An operator's control panel turns by hand on top of a swinging arm, about 140 degrees each way, and needs a housing for its instruments and wiring; 20 are built a year. From below it takes an upright pivot collar 69.85 mm in diameter and 50.8 mm long, through which three cables rise; at the front a removable face plate slips over it with a skirt 440 mm square inside and 26 mm deep, whose four screw holes lie 11 mm behind the housing's front edge, 60 and 380 mm above the bottom of the skirt's inside on both sides. The deepest instruments reach 80 mm behind the face, a beacon with three holes on a 50 mm circle and a central lead stands on top, a pull handle sits on one side, the whole panel weighs about 17 kg, and the air carries oil mist.

What is asked for is a closed box that opens only at the front. One blank of 2.28 mm S235 sheet gives the back and all four sides: laser-cut, folded 200 mm deep, welded at the corners and painted. The only openings to the oil mist are then the front, which the face plate covers, the holes for collar and beacon, and the folding reliefs. These leave a hole 5.7 mm each way at each of the four back corners, which must be welded shut before painting.

The outside is 438 mm square, 1 mm clear on every side inside the face plate's skirt. At the skirt's own 440 mm there would be no play for paint, folding and weld pull, and the face wouldn't slip on. The face's screw holes lie 59 and 379 mm above the case's floor, so that they meet those in the skirt. The slot that this leaves all round would let oil mist in, so the face plate's designer is asked for a strip of oil-proof foam, 4 mm thick and 10 mm wide, round the inside of the plate, where the case's front edge, 2.7 mm behind the plate's sheet, squeezes it by a third. The depth leaves about 120 mm behind the longest instruments, for plugs and for a loop of cable that lets the face be laid aside.

A 70 mm hole in the floor takes the collar, which is welded in. It lies in the middle of both width and depth, so the weight stands close over the pivot and tilts the panel little.

M5 threads are cut directly in the sheet, four for the face and three for the beacon, so no loose nuts are needed inside. The beacon's lead enters through a 12 mm hole between its screws.

The model, in CadQuery, still has the open back corners:

```python
"""Panel case: y runs from its back to its open front, z up from its floor, and x from right to left as seen from the front."""

import cadquery as cq

SHEET = 2.28
FLANGE = 50
PLAY = 1  # on every side, inside the face plate's skirt
PANEL = 440 - 2 * PLAY
PANEL_D = 200
COLLAR_HOLE = 70
BEACON = (PANEL - 45, PANEL_D / 2 + 40)


def folded(plane, origin, length, width, depth, t=SHEET):
    """Sheet folded up at both sides, bent at an inside radius of one thickness."""
    return (
        cq.Workplane(plane, origin=origin)
        .moveTo(0, depth)
        .lineTo(0, 2 * t)
        .tangentArcPoint((2 * t, 0), relative=False)
        .lineTo(width - 2 * t, 0)
        .tangentArcPoint((width, 2 * t), relative=False)
        .lineTo(width, depth)
        .lineTo(width - t, depth)
        .lineTo(width - t, 2 * t)
        .tangentArcPoint((width - 2 * t, t), relative=False)
        .lineTo(2 * t, t)
        .tangentArcPoint((t, 2 * t), relative=False)
        .lineTo(t, depth)
        .close()
        .extrude(length)
    )


def tray(w, h, depth=FLANGE, t=SHEET):
    """A panel from the origin along x and z, its flat side at y = 0, all four edges folded toward +y; the flanges meet for a corner weld."""
    gap, relief = t + 0.2, 2.5 * t
    body = folded("XY", (0, 0, relief), h - 2 * relief, w, depth, t)
    body = body.union(folded("ZY", (w - relief, 0, 0), w - 2 * relief, h, depth, t))
    side = cq.Workplane("XY").box(t, depth - relief, h - 2 * gap, centered=False)
    for x in (0, w - t):
        body = body.union(side.translate((x, relief, gap)))
    end = cq.Workplane("XY").box(w - 2 * gap, depth - relief, t, centered=False)
    for z in (0, h - t):
        body = body.union(end.translate((gap, relief, z)))
    return body


case = tray(PANEL, PANEL, PANEL_D)

# Collar hole in the bottom
case = case.cut(
    cq.Workplane("XY").center(PANEL / 2, PANEL_D / 2).circle(COLLAR_HOLE / 2).extrude(SHEET)
)

# Tapped M5 holes for the face screws, through both sides
case = case.cut(
    cq.Workplane("YZ")
    .pushPoints([(PANEL_D - 11, 60 - PLAY), (PANEL_D - 11, PANEL - 60 + PLAY)])  # in line with the skirt's
    .circle(5 / 2)
    .extrude(PANEL)
)

# Beacon: a cable hole and three tapped M5 holes in the top
top = cq.Workplane("XY", origin=(*BEACON, PANEL - SHEET))
case = case.cut(top.circle(12 / 2).extrude(SHEET))
case = case.cut(top.polarArray(50 / 2, 135, 360, 3).circle(5 / 2).extrude(SHEET))

result = case
```
